Five pins bring a motor's winding out to its driver board, and they need a holder. All five stand on a radius of 19.5 mm: phases at -15°, 0° and 15°, thermistor leads at -30° and 30°.

Each pin is 1 mm thick and 6.3 mm long, with a collar 1.5 mm across that lies from 1.1 to 1.5 mm below its upper end. Wires are soldered to that upper end; the lower end enters a socket on the board.

The holder stands in an arc slot 3 mm wide in an aluminium plate and enters it from above. The coils lie 3.5 mm above the board, and the holder is glued to them. At least 0.8 mm must stay free over the board.

Phases carry up to 8.1 A at 32 V, beside a winding at 100 °C. Sockets push and pull on the pins. 10,000 a year.

The pins must stay in line for the board to slide on, and must be insulated from the plate. One moulding round all five does both. PBT with 30% glass, grade V0, stays stiff at 100 °C and resists burning.

The body is an arc 2.8 mm wide, which leaves 0.1 mm each side in the plate's slot. It is 2.5 mm high: it touches the coils for gluing and stays 1 mm above the board. The plastic closes over each collar, so the sockets cannot push or pull a pin out.

Neighbouring pins are 5.1 mm apart, with about 3.6 mm of plastic between collars.

The lower edge has a 0.3 mm chamfer to find the slot, and the mould parts at that edge. The gate lies on the lower face between two pins, where its mark has free space and the glued face stays flat.

The model, in FreeCAD:

```python
"""Motor plug."""

from math import cos, radians, sin

import FreeCAD as App
import Part
from FreeCAD import Vector

EDGE = 0.3  # outer edges and lead-ins
RUN_GAP = 0.4  # radius on the pin's lower end
LEAD_R, PHASE_ANGLES, NTC_ANGLES = 19.5, (-15, 0, 15), (-30, 30)
BLOCK_W = 2.8
BLOCK_H = 2.5
PRONG_D, PRONG_L, PRONG_COLLAR_D, PRONG_COLLAR_T, PRONG_COLLAR_Z = 1, 6.3, 1.5, 0.4, 1  # moulded in by its collar


def polar(radius, angle):
    return Vector(radius * cos(radians(angle)), radius * sin(radians(angle)), 0)


def circle_of(diameter, angles):
    return [polar(diameter / 2, angle) for angle in angles]


def arc_slot(radius, angles, width):
    start, end = angles
    along = (start, (start + end) / 2, end)
    outer = circle_of(2 * radius + width, along)
    inner = circle_of(2 * radius - width, along)
    start_tip = polar(radius, start) + polar(width / 2, start - 90)
    end_tip = polar(radius, end) + polar(width / 2, end + 90)
    arcs = [
        Part.Arc(outer[0], outer[1], outer[2]),
        Part.Arc(outer[2], end_tip, inner[2]),
        Part.Arc(inner[2], inner[1], inner[0]),
        Part.Arc(inner[0], start_tip, outer[0]),
    ]
    return Part.Face(Part.Wire([arc.toShape() for arc in arcs]))


PHASE_LEADS, NTC_LEADS = circle_of(2 * LEAD_R, PHASE_ANGLES), circle_of(2 * LEAD_R, NTC_ANGLES)
LEADS = PHASE_LEADS + NTC_LEADS


def make_plug_pin():
    """The origin is where it leaves the plug; the wire is soldered to its upper end."""
    bottom = BLOCK_H - PRONG_L
    pin = Part.makeCylinder(PRONG_D / 2, PRONG_L, Vector(0, 0, bottom))
    pin = pin.makeFillet(RUN_GAP, [e for e in pin.Edges if abs(e.CenterOfMass.z - bottom) < 1e-4])
    collar = Part.makeCylinder(PRONG_COLLAR_D / 2, PRONG_COLLAR_T, Vector(0, 0, PRONG_COLLAR_Z))
    return pin.fuse(collar).removeSplitter()


part = arc_slot(LEAD_R, NTC_ANGLES, BLOCK_W).extrude(Vector(0, 0, BLOCK_H))
part = part.makeChamfer(EDGE, [e for e in part.Edges if abs(e.CenterOfMass.z) < 1e-4])
pin = make_plug_pin()
for lead in LEADS:
    part = part.cut(pin.translated(lead))

result = part
Part.show(result)
```
